We need the upright of a welded pedestal that carries a painting robot. Take the floor as zero. The upright stands on a 600 mm square floor plate whose top is at 20 mm, and carries a 420 mm square top plate whose underside is at 675 mm. Both plates are welded to it, centred on the robot's vertical axis, and need a ledge all round for the weld. Four 12 mm gussets, 615 mm high, join it to the floor plate along the plate's diagonals.

The robot's hardest acceleration puts 5.1 kN m of bending into the foot, from any direction, and 2.45 kN m of twist about the vertical. Under that bending, the upright alone may tilt by no more than 0.5 mrad. It stands indoors in paint mist and is painted after welding. We build 300 a year.

Tilt decides this part, not strength. Twist comes with the bending, so I want a closed section, and square tube also gives the gussets four corners on the plate's diagonals.

A 250 mm tube with 8 mm walls has a second moment of 73 × 10⁶ mm⁴. It tilts by 5.1 × 10⁶ × 655 / (210,000 × 73 × 10⁶) = 0.22 mrad without help from the gussets. A 150 mm tube of the same wall would tilt by 1.1 mm in a metre, over twice the limit. Bent across its corners, the 250 mm tube sees only about 12 MPa, so S235 is enough, and it welds easily.

The length is the gap between the plates, 655 mm. Two square saw cuts make the whole part; the plates hold every hole. The tube leaves an 85 mm ledge on the top plate for the weld.

CAD program (build123d, mm):

```python
"""Column. It stands on z = 0, the top of the floor plate, which is 20 mm above the floor."""

from build123d import *

PEDESTAL_H = 700
FLOOR_T = 20
TOP_T = 25
COLUMN_W, COLUMN_WALL, COLUMN_R = 250, 8, 16
COLUMN_H = PEDESTAL_H - FLOOR_T - TOP_T

with BuildPart() as column:
    with BuildSketch():
        RectangleRounded(COLUMN_W, COLUMN_W, COLUMN_R)
        RectangleRounded(COLUMN_W - 2 * COLUMN_WALL, COLUMN_W - 2 * COLUMN_WALL, COLUMN_R - COLUMN_WALL, mode=Mode.SUBTRACT)
    extrude(amount=COLUMN_H)

result = column.part
```
